- Lower half of a portable 5 kV tester's case. It carries a circuit board and a battery.
- Datum: case centre, +y to the back, z up from the table. Feet 3 mm thick go under it.
- Upper half: 157 x 190 mm at seam z 37, plus a back bulge 141 x 29.6 centred at y 83.8 and seven ribs a side, 10.6 wide, 1.6 proud, at 16.2 pitch about y -3. Its rebate ends at z 39.5, 1.15 in. Its bosses end at z 49, at (±67.5, ±84), for 2.9 x 13 screws.
- Board: 1.6 thick, top at z 14.5, from (-61, -12) to (72, 91) less the corner beyond (61, 77.5), 2.9 x 9.5 screws at (±56, -7) and (±56, 85). Slots 3 wide at x -33, -17 and -1 run to its back edge, from y 66, 66 and 32, between high-voltage wires.
- Battery: 74 x 65 x 22 at (0, -49), changed from below. Cover 100 x 72 x 2.5, countersunk 2.9 x 13 screws at x ±45, foam 4 thick. Lead connector 8.2 x 24.5 x 7.3.
- Load: 100 N on top.
- V-0 material; 5,000 a year.

The shell has to keep the battery apart from the board and carry the upper half. I mould it in V-0 ABS with 2.5 mm walls and 3 degrees of draft outside. The back bulge's inside corners, at (±68, 96), are rounded to 2 mm: if sharp, they would leave only 1.7 mm of wall, and the tongue would overhang them by 0.7 and lock the part on its core.

The bay opens downward and is 24.9 mm deep. That leaves 2.9 mm under the pack, so the 4 mm foam is squeezed by 1.1 and holds it still. A channel over the bay takes the connector, and one 7.4 x 11 mm hole passes the lead. The cover's seat has 0.2 mm of play, and 0.8 in a relief at each long side, where a moulded cover may carry its gate mark.

Four towers rise to z 49 and meet the upper bosses, so a central push on top goes straight down: 25 N each. Their 7.4 mm bores admit the screw heads, which clamp a 2.5 mm floor.

Ribs 1.5 mm thick stand in the board's slots and rise 6 mm above it, between the wires. A tongue 1 mm thick and 2.2 high enters the rebate with 0.2 mm of play at its side and 0.3 at its tip, and keeps dust out. At 2.5 high it would end at z 39.5 with the rebate, and might land before the towers do and take their load.

The model, in CadQuery:

```python
"""Rear shell."""

import math

import cadquery as cq

WIDTH, LENGTH, CORNER, DRAFT = 157, 190, 5, 3
BOTTOM_Z = 3
SEAM_Z = 37
FACE_Z = 67
WALL, INNER_WALL, THIN, CORE_DRAFT, PLAY = 2.5, 2, 1.6, 0.5, 0.2
LAP, LIP, TONGUE = 2.5, 1.15, 1  # lapped rim
TIP_PLAY = 0.3  # the tongue ends so far short of the rebate's end, so that the towers land first
GATE_ROOM = 0.8  # the gap beside a gate, whose vestige stands up to 0.5 proud
RIBS, RIB_PITCH, RIBS_Y = 7, 16.2, -3
RIBS_AT = [(0, RIBS_Y + (k - (RIBS - 1) / 2) * RIB_PITCH) for k in range(RIBS)]
RIB_WIDTH, RIB_RISE, RIB_X, RIB_EDGE = 10.6, 1.6, 65.4, 2
RIB_FLANK = 0.6  # ribs are cored to this share of the wall from their flanks, which keeps the wall even
DECK = (141, 29.6, 4.5)
DECK_AT = (0, 83.8)
DECK_EDGE = 1.8
REAR_DECK_RISE = -6  # the deck's bulge ends short of the bottom
DECK_Y = DECK_AT[1]
WELL_Z = FACE_Z - 6
WELL_UNDER_Z = WELL_Z - INNER_WALL
DISC_T = 3
BUSH_END_Z, END_PLAY = WELL_UNDER_Z - 0.3, 0.3  # WELL_Z to ROTOR_Z: heights of the range selector in the upper half, which set where that half's bosses end
DISC_Z = BUSH_END_Z - DISC_T
CLIP_T = 0.7
CLIP_Z = DISC_Z - END_PLAY - CLIP_T
SHAFT_END_Z = CLIP_Z - 1.2
ROTOR_GAP = 2.5
ROTOR_Z = SHAFT_END_Z - 2 * PLAY - THIN
BOARD_T, BOARD_Z, HV_BOARD_Z = 1.6, ROTOR_Z - ROTOR_GAP, 14.5  # BOARD_Z: where the upper half's bosses end; HV_BOARD_Z: top of the board in this shell
HV_SCREWS = [(x, y) for x in (-56, 56) for y in (-7, 85)]
CASE_SCREWS = [(x, y) for x in (-67.5, 67.5) for y in (-84, 84)]
PILOT = 2.4
SCREW_HOLE = 3.2
BOSS_D = 6.4
TOWER_BORE = 7.4
LONG_SCREW = 13
SOCKET_PITCH, SOCKET_X = 16, -41
SOCKETS = [(SOCKET_X + k * SOCKET_PITCH, DECK_Y) for k in range(4)]
BARRIER, BARRIER_Y, BARRIER_Z = (1.5, 32, 0.4), 84, HV_BOARD_Z + 6  # ribs from the back wall, through slots in the board
BARRIERS = [(x + SOCKET_PITCH / 2, BARRIER_Y) for x, _ in SOCKETS[:-1]]
PACK = (74, 65, 0.5)
BAY_AT = (0, -49)
BAY_DEPTH = 24.9
COVER = (100, 72, 4)
COVER_SCREWS = [(-45, 0), (45, 0)]
COVER_RELIEF = (6, COVER[1] + 2 * GATE_ROOM, 0.5)  # across the cover's seat: it clears the cover's gate either way round
BAY_PLAY = 1.1
FLOOR_Z = BOTTOM_Z + WALL
BAY_Z = FLOOR_Z + BAY_DEPTH
LEAD_X = -2  # the pack's lead and its connector lie in a channel over the pack, and come out with it
CHANNEL, CHANNEL_AT, CHANNEL_Z = (9.4, 54, 1), (LEAD_X, -47), BAY_Z + 8
LEAD_HOLE, LEAD_HOLE_AT = (7.4, 11, 1), (LEAD_X, -26.5)  # passes the plug for the board


def grown(size, by):
    """A size in plan, larger all round."""
    return (size[0] + 2 * by, size[1] + 2 * by, max(size[2] + by, 0.3)) if isinstance(size, tuple) else size + 2 * by


def pad(size, z0, z1, *places, taper=0):
    """Sketches a size at each place and extrudes it from z0 to z1, narrowing by the taper."""
    places = list(places) or [(0, 0)]
    plan = cq.Workplane("XY", origin=(0, 0, z0))
    if isinstance(size, tuple):
        width, length, corner = size
        plan = plan.placeSketch(cq.Sketch().push(places).rect(width, length).reset().vertices().fillet(corner))
    else:
        plan = plan.pushPoints(places).circle(size / 2)
    return plan.extrude(z1 - z0, taper=taper)


def hull(height, deck_rise, inset=0):
    """Half the case as a solid that stands on the seam: body, deck and ribs. With an inset, the room inside."""
    top, flank = height + RIB_RISE - inset, RIB_FLANK * inset
    inner_x, outer_x = RIB_X + flank, WIDTH / 2 + RIB_RISE - inset
    rib = (
        cq.Workplane("XZ")
        .polyline([
            (inner_x, 0),
            (outer_x, 0),
            (outer_x - top * math.tan(math.radians(DRAFT)), top),
            (inner_x, top),
        ])
        .close()
        .extrude(RIB_WIDTH / 2 - flank, both=True)
    )
    rib = rib.edges(">Z").edges(">X").fillet(CORNER + RIB_RISE - inset)
    rib = rib.edges("not <Z").fillet(RIB_EDGE)
    ribs = rib.union(rib.rotate((0, 0, 0), (0, 0, 1), 180))

    width, length, corner = grown(DECK, -inset)
    deck = (
        cq.Workplane("XY")
        .center(*DECK_AT)
        .rect(width, length)
        .extrude(height + deck_rise - inset, taper=DRAFT)
        .edges("not(<Z or >Z)")
        .fillet(corner)
        .edges(">Z")
        .fillet(DECK_EDGE - inset / 4)
    )
    body = (
        cq.Workplane("XY")
        .rect(WIDTH - 2 * inset, LENGTH - 2 * inset)
        .extrude(height - inset, taper=DRAFT)
        .edges("not <Z")
        .fillet(CORNER - inset)
        .union(deck)
    )
    for x, y in RIBS_AT:
        body = body.union(ribs.translate((x, y, 0)))
    return body


def below_seam(half):
    """Turns a half that stands on the seam to hang from it."""
    return half.rotate((0, 0, 0), (0, 1, 0), 180).translate((0, 0, SEAM_Z))


def rim(inset):
    """The outline of the seam, further in, as high as the tongue."""
    z0, z1 = SEAM_Z, SEAM_Z + LAP - TIP_PLAY
    rib = (WIDTH + 2 * (RIB_RISE - inset), RIB_WIDTH - 2 * RIB_FLANK * inset, RIB_EDGE)
    return (
        pad(grown((WIDTH, LENGTH, CORNER), -inset), z0, z1)
        .union(pad(grown(DECK, -inset), z0, z1, DECK_AT))
        .union(pad(rib, z0, z1, *RIBS_AT))
    )


cover_screws = [(BAY_AT[0] + x, BAY_AT[1] + y) for x, y in COVER_SCREWS]
pilot_z = BOTTOM_Z + LONG_SCREW + 1

room = below_seam(hull(SEAM_Z - BOTTOM_Z, REAR_DECK_RISE, WALL)).cut(
    pad(BARRIER, FLOOR_Z, BARRIER_Z, *BARRIERS, taper=CORE_DRAFT)
)
tongue = rim(LIP + PLAY).cut(rim(LIP + PLAY + TONGUE))
shell = below_seam(hull(SEAM_Z - BOTTOM_Z, REAR_DECK_RISE)).cut(room).union(tongue)

# battery bay, open to the underside
shell = (
    shell
    .union(pad(grown(COVER, WALL), FLOOR_Z, FLOOR_Z + WALL, BAY_AT, taper=DRAFT))
    .union(pad(grown(PACK, BAY_PLAY + INNER_WALL), FLOOR_Z, BAY_Z + INNER_WALL, BAY_AT, taper=1))
    .union(pad(grown(CHANNEL, INNER_WALL), BAY_Z, CHANNEL_Z + INNER_WALL, CHANNEL_AT, taper=1))
    .cut(pad(grown(COVER, PLAY), BOTTOM_Z, FLOOR_Z, BAY_AT))
    .cut(pad(COVER_RELIEF, BOTTOM_Z, FLOOR_Z, BAY_AT))
    .cut(pad(grown(PACK, BAY_PLAY), FLOOR_Z, BAY_Z, BAY_AT, taper=1))
    .cut(pad(CHANNEL, BAY_Z, CHANNEL_Z, CHANNEL_AT, taper=1))
    .cut(pad(LEAD_HOLE, CHANNEL_Z, CHANNEL_Z + INNER_WALL, LEAD_HOLE_AT))
    .union(pad(BOSS_D, FLOOR_Z, pilot_z + INNER_WALL, *cover_screws, taper=1))
    .cut(pad(PILOT, FLOOR_Z, pilot_z, *cover_screws, taper=CORE_DRAFT))
)

# board posts and screw towers
shell = (
    shell
    .union(pad(BOSS_D, FLOOR_Z, HV_BOARD_Z - BOARD_T, *HV_SCREWS, taper=1))
    .cut(pad(PILOT, HV_BOARD_Z - BOARD_T, BOTTOM_Z + THIN, *HV_SCREWS, taper=CORE_DRAFT))
    .union(pad(grown(TOWER_BORE, THIN), FLOOR_Z, BOARD_Z, *CASE_SCREWS, taper=CORE_DRAFT))
    .cut(pad(TOWER_BORE, BOTTOM_Z, BOARD_Z - WALL, *CASE_SCREWS, taper=CORE_DRAFT))
    .cut(pad(SCREW_HOLE, BOARD_Z - WALL, BOARD_Z, *CASE_SCREWS))
)

result = shell
```
